The bottom of a welded cabinet has to be closed, and has to carry what stands inside. Datum: centre of the cabinet, level with the tops of the four bottom rails. The rails' inner edges lie at x = ±453 and y = ±385 mm, and the part can be welded to them. In each corner a post flange stands up at x = ±450 to ±452, from y = ±385 outwards; a post's side leg runs at x = ±498. The side rails end at y = ±380; from there out to y = ±428 the post is hollow.

A full glue tank, 15 kg and 200 mm across, stands at x 280, y -200. A control box, 810 mm wide and 150 mm deep, is welded on along the rear. A few millimetres of sag do no harm. Glue may drip on it. One per machine, 200 a year.

A flat steel sheet does this without ribs: DC01, 2 mm thick, laser-cut and welded in, then powder coated with the frame against glue.

It measures 966 x 786 mm. That lays it 30 mm onto the side rails and 8 mm onto the front and rear ones, enough for a weld along each edge. Each corner has a notch of 35 x 10 mm, so that the sheet drops in between the posts; it clears their flanges by 2 mm sideways and by 2 mm at their ends. Notches 30 mm deep would reach 22 mm further in than the flanges, and leave a hole of 5 x 22 mm beside the side rail in each corner. The 5 x 2 mm left at each flange can be filled with weld. That still leaves the hollow of each post open, 46 x 48 mm past the end of the side rail. I ask the posts' designer for a 2 mm plate in each, cut to fit and welded in before the sheet, level with the top of the rail; the sheet then laps 3 mm over it. Without these four plates the bottom isn't closed.

For the sag I take the worst case, the 150 N tank in the middle of a plate held at its edges, 906 x 770 mm. That gives about 4 mm, which the brief allows. With 1.2 mm sheet the same formula gives more than four times as much. No bends are needed.

The part in build123d (millimetres):

```python
"""Floor."""

from build123d import *

HALF_W, HALF_D = 500, 430
POST_T = 2
OPENING = 450  # half the width between the posts
TUBE = 45
WALL_X = HALF_W - POST_T
FLOOR_T = 2
WAYS = {"+x": (1, 0, 0), "-x": (-1, 0, 0), "+y": (0, 1, 0), "-y": (0, -1, 0), "+z": (0, 0, 1), "-z": (0, 0, -1)}


def mirrored(half):
    """A closed outline from its right half."""
    return [*half, *((-p[0], *p[1:]) for p in reversed(half))]


def outline(points):
    """A sketch through points (a, b) or (a, b, corner radius)."""
    with BuildSketch() as sketch:
        with BuildLine():
            Polyline(*[p[:2] for p in points], close=True)
        make_face()
        for a, b, radius in (p for p in points if len(p) > 2):
            fillet(sketch.vertices().sort_by_distance((a, b, 0))[0], radius)
    return sketch.sketch


def prism(axis, span, sketch, mode=Mode.ADD):
    """Extrudes a sketch, drawn in the two other coordinates, over span along an axis."""
    low = min(span)
    plane = {"x": Plane.YZ.offset(low), "y": Plane.XZ.offset(-low), "z": Plane.XY.offset(low)}[axis]
    extrude(plane * sketch, amount=max(span) - low, dir=WAYS["+" + axis], mode=mode)


x, y = WALL_X - 15, HALF_D - TUBE + 8
with BuildPart() as floor:
    # the notches reach 2 further in than the post flanges
    prism("z", (0, FLOOR_T), outline(mirrored([(OPENING - 2, -y), (OPENING - 2, 10 - y, 2), (x, 10 - y), (x, y - 10), (OPENING - 2, y - 10, 2), (OPENING - 2, y)])))

result = floor.part
```
